Each RJ45 jack on a circuit board needs a screen around its plastic body that earths the plug's metal shell. The body is 15.8 mm wide and 14.9 mm high, and runs from 0.3 to 17.6 mm behind the jack's face; jacks stand 16.9 mm apart. The plug, 11.68 mm wide, enters an opening 11.9 x 6.8 mm whose floor is 3.5 mm above the board, with latch steps above it 6.3 and 4.06 mm wide. The body has pockets 3 mm high beside the plug, centred 6.9 mm above the board. A loose contact carrier, 2.5 mm high, must be kept from sliding out at the rear. The bare back of an earthed steel plate stands above the jack, 1.5 mm behind its face and 15.7 to 27 mm above the board. The board is 1.6 mm thick, with earth copper that can be soldered. Production is 720,000 a year.

The screen has to spring and take solder, so it is stamped from 0.3 mm phosphor bronze in a progressive die and nickel plated. One blank makes the front, sides, roof and a rear flap. The flap is folded down once the body is inside and shuts the carrier in.

Two fingers, 2.4 mm wide and 4.6 mm long, reach in beside the plug with about 11.3 mm between them. A plug spreads each by 0.2 mm, which gives some 3.5 N by 3EId/L³.

Over its sides the screen is 16.4 mm wide, which leaves 0.5 mm to the next one. Four legs, 1.3 mm wide, go through the board. Those on the left and right stand at different depths, because level legs of neighbouring jacks would be 0.8 mm apart and their 1.6 mm holes would run together.

A tab 2 mm wide, lanced from the roof, leans forward by 14 degrees and presses on the steel plate, as a second way to earth. With a lean of 10 degrees the same blank would only just touch, and a jack that sits 0.1 mm further back would lose this contact. At 14 degrees the free tip, as the program draws it, stands 0.4 mm further forward, and the plate pushes it back with more than 1 N.

CAD program (FreeCAD, mm):

```python
"""Jack shield."""

from math import cos, radians, sin, tan

import FreeCAD as App
import Part
from FreeCAD import Vector

plate_t = 1.5
jack_open, jack_step, jack_latch = (11.9, 6.8), (6.3, 1.5), (4.06, 3.2)
jack_w = 15.8
jack_h = 14.9
jack_rear = 17.6
jack_floor = 3.5
shield_t, shield_r, shield_relief, leg_w, tail_l = 0.3, 0.6, 2.3, 1.3, 3
finger_w, finger_l, finger_angle = 2.4, 4.6, 83.5  # a plug spreads each finger by 0.2
roof_r = 3 * shield_t  # larger, as the roof's bends run along the strip's grain
tab_w, tab_y, tab_lean, tab_press = 2, 3, 14, 0.4  # the steel plate pushes the tab's tip back by 0.4
leg_x, finger_z = (jack_w + shield_t) / 2, jack_floor + jack_open[1] / 2
legs = [(-leg_x, 3.6), (leg_x, 5.7), (-leg_x, 13.6), (leg_x, 15.8)]  # staggered past the next jack's


def bent(plane, points, t, r):
    """Section of sheet t thick about a middle line, bent with the inside radius r."""
    corners = [Vector(x, y, 0) for x, y in points]
    headings = [(b - a).normalize() for a, b in zip(corners, corners[1:])]

    def side(offset):
        shifts = [Vector(-d.y, d.x, 0) * offset for d in headings]
        ends = [corners[0] + shifts[0]]
        for i, b in enumerate(corners[1:-1]):
            before, after = headings[i], headings[i + 1]
            half = before.getAngle(after) / 2
            setback = (r + t / 2) * tan(half)
            start = b - before * setback + shifts[i]
            end = b + after * setback + shifts[i + 1]
            inward = (after - before).normalize()
            centre = b + inward * ((r + t / 2) / cos(half))
            ends += [start, centre - inward * (start - centre).Length, end]
        return ends + [corners[-1] + shifts[-1]]

    left, right = side(t / 2), side(-t / 2)[::-1]
    edges = []
    for path, following in ((left, right), (right, left)):
        for i in range(0, len(path), 3):  # straights and bends take turns
            edges.append(Part.LineSegment(path[i], path[i + 1]).toShape())
            if i + 3 < len(path):
                edges.append(Part.Arc(path[i + 1], path[i + 2], path[i + 3]).toShape())
        edges.append(Part.LineSegment(path[-1], following[0]).toShape())
    section = Part.Face(Part.Wire(edges))
    section.Placement = plane
    return section


def along(start, length, angle):
    return start[0] + length * cos(radians(angle)), start[1] + length * sin(radians(angle))


def level(z):
    """Plane parallel to XY at height z."""
    return App.Placement(Vector(0, 0, z), App.Rotation())


def upright(x):
    """Plane parallel to YZ at x."""
    return App.Placement(Vector(x, 0, 0), App.Rotation(Vector(1, 1, 1), 120))


def block(w, d, h, x, y, z):
    """Box centred on a point."""
    return Part.makeBox(w, d, h, Vector(x - w / 2, y - d / 2, z - h / 2))


def plug_outline(depth):
    """The opening of an RJ45 jack."""
    heights = [jack_open] + [(w, jack_open[1] + h) for w, h in (jack_step, jack_latch)]
    return [block(w, depth, h, 0, depth / 2, jack_floor + h / 2) for w, h in heights]


closed = True

m, top, foot = shield_t / 2, jack_h + shield_t / 2, 0.2
flap = [(jack_rear + m, top), (jack_rear + m, 1)] if closed else [(jack_rear + jack_h - 1.1, top)]
root, a = jack_open[0] / 2 + 0.35, radians(finger_angle)
crown = (root - finger_l * cos(a), m + finger_l * sin(a))
finger = [(root + 0.9, m), (root, m), crown, (crown[0] + 0.4, crown[1] + 1.1)]
tab_root, tab_l = tab_y - 1.4, (tab_y - plate_t + tab_press - m) / sin(radians(tab_lean))

walls = [(-leg_x, jack_rear - 0.1), (-leg_x, m), (leg_x, m), (leg_x, jack_rear - 0.1)]
shield = bent(level(foot), walls, shield_t, shield_r).extrude(Vector(0, 0, jack_h - 0.1 - foot))
shield = shield.cut(block(jack_w, shield_relief, shield_relief, 0, m, top))

roof_w = jack_w - 0.2
roof = bent(upright(-roof_w / 2), [(m, jack_h - 1), (m, top), *flap], shield_t, roof_r)
shield = shield.fuse(roof.extrude(Vector(roof_w, 0, 0)))
for x in (-leg_x, leg_x):  # corner reliefs
    shield = shield.cut(block(shield_relief, shield_relief, shield_relief, x, m, top))

opening = plug_outline(shield_t)
opening.append(block(2 * (root + 0.68), shield_t, finger_w + 2 * shield_t, 0, m, finger_z))
for part in opening:
    shield = shield.cut(part)

for s in (-1, 1):  # presses on the plug's shell
    spring = bent(level(finger_z - finger_w / 2), [(s * x, y) for x, y in finger], shield_t, shield_r)
    shield = shield.fuse(spring.extrude(Vector(0, 0, finger_w)))

# a tab lanced from the roof presses on the bare back of the steel plate; drawn free
shield = shield.cut(
    block(tab_w + 2 * shield_t, tab_l + 1, shield_t, 0, tab_root + (tab_l + 1) / 2, top)
)
tab = bent(
    upright(-tab_w / 2),
    [(tab_root, top), (tab_y, top), along((tab_y, top), tab_l, 90 + tab_lean)],
    shield_t,
    roof_r,
)
shield = shield.fuse(tab.extrude(Vector(tab_w, 0, 0)))

for x, y in legs:
    shield = shield.fuse(block(shield_t, leg_w, tail_l, x, y, foot - tail_l / 2))

result = shield.removeSplitter()
Part.show(result)
```
